On a tracked robot's drive shaft, a gearbox's hollow hub and an outboard bearing must keep a fixed distance while an end screw clamps them together. This part keeps it. Datum: the end face of the gearbox's hub.

- Hub: bore 25, outside Ø40, with a keyway 8 mm wide that reaches 15.8 mm from the axis and is open at the end face.
- The bearing's inner ring begins 41 mm further out, with bore 25 and outside Ø34.
- The Ø24.98 shaft runs through, and all these parts turn together at 62.5 rpm.
- The bearing's fixed housing, with a Ø52 opening, surrounds the outer end.
- Clamping force: up to 15 kN, from an M8 screw.
- Wet and muddy surroundings.

300 are needed each year.

Only the diameters are open here, since the neighbours set the 41 mm length. The ends must press on the bearing's inner ring, which reaches from Ø25 to Ø34. An outside of 32 and a bore of 26 put the whole end face on that ring, and on the gearbox's hub as well, except across its keyway. The outside stays 10 mm clear of the fixed housing all round.

The bore is 1 mm larger than the shaft, so the sleeve slides on easily and needs no fit. It has no torque to carry. The wall's area is 273 mm², so 15 kN gives 55 MPa, which is light work for mild steel.

I cut it from precision tube and face both ends on the lathe, because ends out of square would bend the shaft when the stack is clamped. Zinc keeps the rust off.

The model, in OpenSCAD:

```openscad
// Shaft sleeve.

$fn = 96;

FRAME_W = 360;
PLATE_T = 6;
PLATE_Y = FRAME_W / 2 + PLATE_T; // outer face of a side plate
INSERT_L = 34;
INSERT_END = 30;
GEAR_Y = 95;
OUTPUT_L = 92;
SLEEVE_D = 32;
SLEEVE_BORE = 26;
SLEEVE_Y = GEAR_Y + OUTPUT_L / 2;
SLEEVE_L = PLATE_Y + INSERT_END - INSERT_L - SLEEVE_Y;

linear_extrude(height = SLEEVE_L)
    difference() {
        circle(d = SLEEVE_D);
        circle(d = SLEEVE_BORE);
    }
```
